Three pivots in a pair of locking pliers each need a permanent pin.

- Each pin passes through two steel cheeks, 2 mm thick and 10.7 mm apart over their outsides, with a flat hardened piece 6 to 6.4 mm thick turning between them.
- All the holes are 6.15 mm.
- The worst pivot carries 11.2 kN, shared by both cheeks.
- The inner piece must turn freely after assembly, and the cheeks must not spread.
- The pin goes in from outside and must never come loose.
- Oil, rain, bare hands on the outside.
- 600,000 a year.

A solid rivet is the cheapest pin that can't unscrew. The shank is 6 mm, so it has 0.15 mm of play in the holes and the joint can turn. In double shear, 11.2 kN over two sections of 28.3 mm² gives 198 MPa.

That is low enough for 23MnB4 as drawn. I leave it unhardened, because the tail has to flow into a head. The rivets are cold headed and nickel plated.

The shank measures 10.7 mm between the heads, the same as over the cheeks. The second head is formed by orbiting to a set height and not by squeezing to a force, so the cheeks aren't clamped on the moving piece.

Both heads are 9 mm across and 2.5 mm high. They overlap the hole by about 1.4 mm all round, which keeps the cheeks from spreading, and their domes have no edge to catch a hand.

The part in OpenSCAD (millimetres):

```openscad
// Rivet.

$fn = 96;

SHEET = 2;
JAW_T = 6.4;
CHANNEL = JAW_T + 0.3;
HANDLE_W = CHANNEL + 2 * SHEET;
RIVET_D = 6;
RIVET_HEAD = [9, 2.5];

// A solid rivet as set through a handle.
module round_head_rivet(diameter, head_d, head_h) {
    head_r = head_d / 2;
    dome_r = (head_r^2 + head_h^2) / (2 * head_h);
    dome_angle = acos((dome_r - head_h) / dome_r);
    steps = $fn / 4;

    // Dome from its crown out to the rim, as [radius, height above the handle]
    dome = [
        for (i = [0:steps])
            let (a = dome_angle * i / steps)
            [dome_r * sin(a), head_h - dome_r * (1 - cos(a))]
    ];

    rotate_extrude()
        polygon(concat(
            dome,
            [[diameter / 2, 0], [diameter / 2, -HANDLE_W]],
            [for (i = [steps:-1:0]) [dome[i][0], -HANDLE_W - dome[i][1]]]
        ));
}

round_head_rivet(RIVET_D, RIVET_HEAD[0], RIVET_HEAD[1]);
```
